A robot's forearm needs a hollow shaft that carries torque from a gear in the elbow to a pinion at the wrist, 47 N m at peak and 30 N m rated, at up to 325 rpm; a further 7.8:1 follows before the joint. Measured from the elbow gear's rear face, that gear's hub grips the shaft up to 36.5 mm and the wrist pinion's hub from 853 to 891.5 mm; both have 24.97 mm bores and 6 mm cross holes, at 25 and 866 mm. Ball bearings of 25 mm bore sit at 38 to 50 and 840 to 852 mm, with 25 mm lip seals at 53 to 60 and 833 to 840 mm. A seal inside the elbow gear fills its bore up to 5.5 mm, and a 15 mm bar turns inside the whole length. We need 1,200 a year.

Bearings, seals and hubs all want 25 mm, so I buy ground h6 precision tube in 42CrMo4 and leave its surface alone. It is sawn to 885 mm, from 6 to 891 mm, which clears the seal at one end and the pinion's bore shoulder at the other.

A 4 mm wall leaves a 17 mm bore, 1 mm clear all round the bar. Stress is no issue: 47 N m gives about 20 N/mm² between the hubs. Twist counts more. At 30 N m the 841 mm between the pins wind up 0.6°, which is under 5 minutes of arc at the joint after the 7.8:1.

The hubs hold by their 0.03 mm grip, and a 6 mm hole through the tube at each hub takes pins that secure them. Both ends are turned to a cone of about 20°, 3.5 mm long and down to 22.5 mm, so that the ends enter seals and bearings without cutting a lip. Sharp pin holes still could: whichever end goes in first takes its 6 mm hole under both lips. So the outer edges of the holes at both ends have a smooth 0.5 mm radius.

CAD program (CadQuery, mm):

```python
"""Drive tube, built along Z toward the wrist. The elbow gear's rear face lies at z = 134."""

import cadquery as cq

FOREARM = 1270


def cross_hole(d, z, across):
    """For the pins that secure a tight hub: a short solid one from each side, no deeper than the tube's bore, so that the bar turns free."""
    return cq.Workplane("YZ", origin=(0, 0, z)).circle(d / 2).extrude(across, both=True)


TUBE_D = 25
TUBE_WALL = 4
TUBE_PINS = (159, FOREARM - 270)
DRIVE_TUBE_ENDS = (140, FOREARM - 245)
SEAL_LEAD = (1.25, 3.5)  # the 20 degree cone that takes each end through its seals and bearings
PIN_HOLE_EDGE = 0.5  # smooth radius on the pin holes' outer edges: the leading end's hole passes under both seals' lips
d = TUBE_D
wall = TUBE_WALL
ends = DRIVE_TUBE_ENDS
pin = 6
places = TUBE_PINS

(start, end), (drop, lead) = ends, SEAL_LEAD

# drawn on YZ, so that the seam of its surface lies clear of the holes
tube = (
    cq.Workplane("YZ")
    .polyline([
        (d / 2 - drop, start),
        (d / 2, start + lead),
        (d / 2, end - lead),
        (d / 2 - drop, end),
        (d / 2 - wall, end),
        (d / 2 - wall, start),
    ])
    .close()
    .revolve(360, (0, 0), (0, 1))
)

for z in places:
    tube = tube.cut(cross_hole(pin, z, d))

# the pin holes' outer rims
tube = tube.edges().filter(lambda e: abs(e.Center().x) > d / 2 - wall / 2).fillet(PIN_HOLE_EDGE)

result = tube
```
